The electronics box on the robot's base needs a lid that service staff can take off. The box is a casting with a flat rim, 136 × 206 mm outside. Its two upper corners are rounded to 10 mm; at the two lower ones the milled foot cuts the rounding short, so they stand up to 3 mm outside a 10 mm corner. From the middle of that rim, M4 threads lie at (±59, ±94), (0, ±94) and (±59, 0) mm. A rubber gasket, 136 × 206 mm with 10 mm at all four corners and 2 mm thick, lies on the rim and should end up at 1.6 mm. The halls are dusty and get hosed down, and the target is IP65. Nothing is mounted on the lid, and it carries no load but the gasket's push. Quantity: 300 a year.

A flat plate is enough here, since nothing hangs on it and the gasket does the sealing. I laser-cut it from 3 mm 5052 aluminium, which stands up to hosing and needs no tool at 300 a year.

The outline follows the gasket, 136 × 206 mm with 10 mm corners, so no edge of the lid sticks out to catch water or a hose. Only at the two lower corners does the rim show, by up to 3 mm. Eight holes of 4.5 mm match the M4 threads and leave a little play for the casting. The screws are at most 94 mm apart. Between them the plate's stiffness has to keep the gasket squeezed, which is why I don't go down to thin sheet. Whether the joint reaches IP65 is to be tested.

The part in CadQuery (millimetres):

```python
"""Box lid."""

import cadquery as cq

CLEAR = {3: 3.4, 4: 4.5, 5: 5.5, 6: 6.6, 8: 9, 10: 11, 12: 13.5, 16: 17.5, 20: 22, 24: 26}
BOX = {"l": 136, "w": 206}

LID_SCREWS = [(i * (BOX["l"] / 2 - 9), j * (BOX["w"] / 2 - 9)) for i, j in ((-1, -1), (0, -1), (1, -1), (1, 0), (1, 1), (0, 1), (-1, 1), (-1, 0))]

lid = (
    cq.Workplane("XY")
    .rect(BOX["l"], BOX["w"])
    .extrude(3)
    .edges("|Z")
    .fillet(10)
    .faces(">Z")
    .workplane(origin=(0, 0, 3))
    .pushPoints(LID_SCREWS)
    .hole(CLEAR[4])
)

result = lid
```
